Where our chip conveyor's loaded belt turns from level to a 60° climb, its own pull lifts it off the track. Something must keep the chain rollers down there, on both sides.

In mm, x is from the belt's middle, y from the tail axle, z from the floor. The chain pins run level at z 311.75 as far as y 2,900, then bend upward at a radius of 250. The rollers are 19.05 across, 9.4 wide and 31.75 apart, centred at x 263. The casing wall's inner face is at x 283. The belt's side wings reach x 252.5 and stand 20 above the pins. A cover runs 25.25 above the pins.

The worst load is a jam in the trough behind the bend: 1,580 N of pull, shared by both chains. The belt also runs backward. Chips and coolant are always present. Yearly need: 400.

The rollers need a curved ceiling, so I roll a 25 × 5 mm flat bar of S355 to the bend. One edge is welded to the wall at 283 mm, and the bar reaches in to 258, over the whole roller and 5.5 mm clear of the belt's wings.

Its lower face has a radius of 239.5 mm, which leaves 1 mm above the rollers. They therefore run on the track alone until the pull lifts them, and never rub on both faces at once.

In a jam each chain pulls 790 N, so each roller pushes up with 790 × 31.75 / 250 = 100 N. That acts 20 mm from the wall: 100 × 20 / (31.75 × 5² / 6) = 15 N/mm² over one pitch of bar.

The bar runs on straight for 70 mm at both ends of the bend, so two rollers are already under it before the lift begins. A further 30 mm opens by 8°, at both ends because the belt reverses. These tips still pass under the cover.

The model, in build123d:

```python
"""Carrying hold down. Its origin is the middle of the bar's width, 270.5 to either side of the belt's middle, at y 2880 from the tail axle and z 220 from the floor."""

import math
from build123d import *

PITCH = 31.75
ROLLER_D = 19.05
TROUGH_TOP = 340
TROUGH_H = 120
TROUGH_L = 2880
TAIL_Z, TROUGH_BOTTOM = TROUGH_TOP - TROUGH_H / 2, TROUGH_TOP - TROUGH_H
RAIL_W = 25
RAIL_T = 5
HOLD_PLAY, HOLD_LEAD = 1, 70  # curve hold-downs
FLARE_L = 30
FLARE = 8
FLARE_R = 50
TAIL_R = PITCH  # three pitches wrap the tail
SLOPE = 60
SIN = math.sin(math.radians(SLOPE))
TAN = math.tan(math.radians(SLOPE))
TAN_HALF = math.tan(math.radians(SLOPE / 2))
CURVE_Y = 2900
CURVE_R = 250


def slope_y(z, depth):
    """y on the incline at height z, that far behind the carrying run's pins."""
    return CURVE_Y + CURVE_R * TAN_HALF + (z - TAIL_Z - TAIL_R) / TAN + depth / SIN


def outline(corners):
    """A face through corners (u, v) or (u, v, radius)."""
    points, ends, edges = [Vector(*c[:2]) for c in corners], [], []
    for k, corner in enumerate(corners):
        p, r = points[k], corner[2] if len(corner) > 2 else 0
        back, on = (points[k - 1] - p).normalized(), (points[(k + 1) % len(points)] - p).normalized()
        half = math.radians(back.get_angle(on)) / 2
        ends.append((p + back * r / math.tan(half), p + on * r / math.tan(half)))
        if r:
            edges.append(Edge.make_three_point_arc(ends[-1][0], p + (back + on).normalized() * (r / math.sin(half) - r), ends[-1][1]))
    edges += [Edge.make_line(a[1], b[0]) for a, b in zip(ends, ends[1:] + ends[:1]) if (a[1] - b[0]).length > 1e-6]
    face = Face(Wire(edges))
    return face if face.normal_at().Z > 0 else -face


def folded(path, t, radii=None):
    """The section of a bent strip: one face follows path, the metal lies t to its left (right, if negative). radii: inside, one a bend; one thickness if left out."""
    points = [Vector(*p) for p in path]
    ways = [(b - a).normalized() for a, b in zip(points, points[1:])]
    near, far = [], []
    for p, a, b, r in zip(points, ways[:1] + ways, ways + ways[-1:], [0, *(radii or [abs(t)] * (len(path) - 2)), 0]):
        q = p + Vector(-a.Y - b.Y, a.X + b.X) * (t / (1 + a.dot(b)))
        outside = a.cross(b).Z * t > 0
        near.append((p.X, p.Y, r and r + abs(t) * outside))
        far.append((q.X, q.Y, r and r + abs(t) * (not outside)))
    return outline(near + far[::-1])


def from_neck(points):
    """(y, z) points, measured from the tail axle and the floor, moved to the part's origin."""
    return [(p[0] - TROUGH_L, p[1] - TROUGH_BOTTOM, *p[2:]) for p in points]


OVER_ROLLER = ROLLER_D / 2 + HOLD_PLAY


def over_lower_bend(depth):
    low = TAIL_Z + TAIL_R - depth
    corner, leg, flare = Vector(slope_y(low, depth), low), Vector((CURVE_R + depth) * TAN_HALF + HOLD_LEAD, 0), Vector(FLARE_L, 0)
    start, end = corner - leg, corner + leg.rotate(Axis.Z, SLOPE)
    path = [start - flare.rotate(Axis.Z, -FLARE), start, corner, end, end + flare.rotate(Axis.Z, SLOPE + FLARE)]
    return from_neck([(p.X, p.Y) for p in path]), RAIL_T, [FLARE_R, CURVE_R + depth - RAIL_T, FLARE_R]


CARRYING_HOLD_DOWN = over_lower_bend(-OVER_ROLLER)
line = CARRYING_HOLD_DOWN
width = RAIL_W

with BuildPart() as bar:
    with BuildSketch(Plane.YZ):
        add(folded(*line))
    extrude(amount=width / 2, both=True)

result = bar.part
```
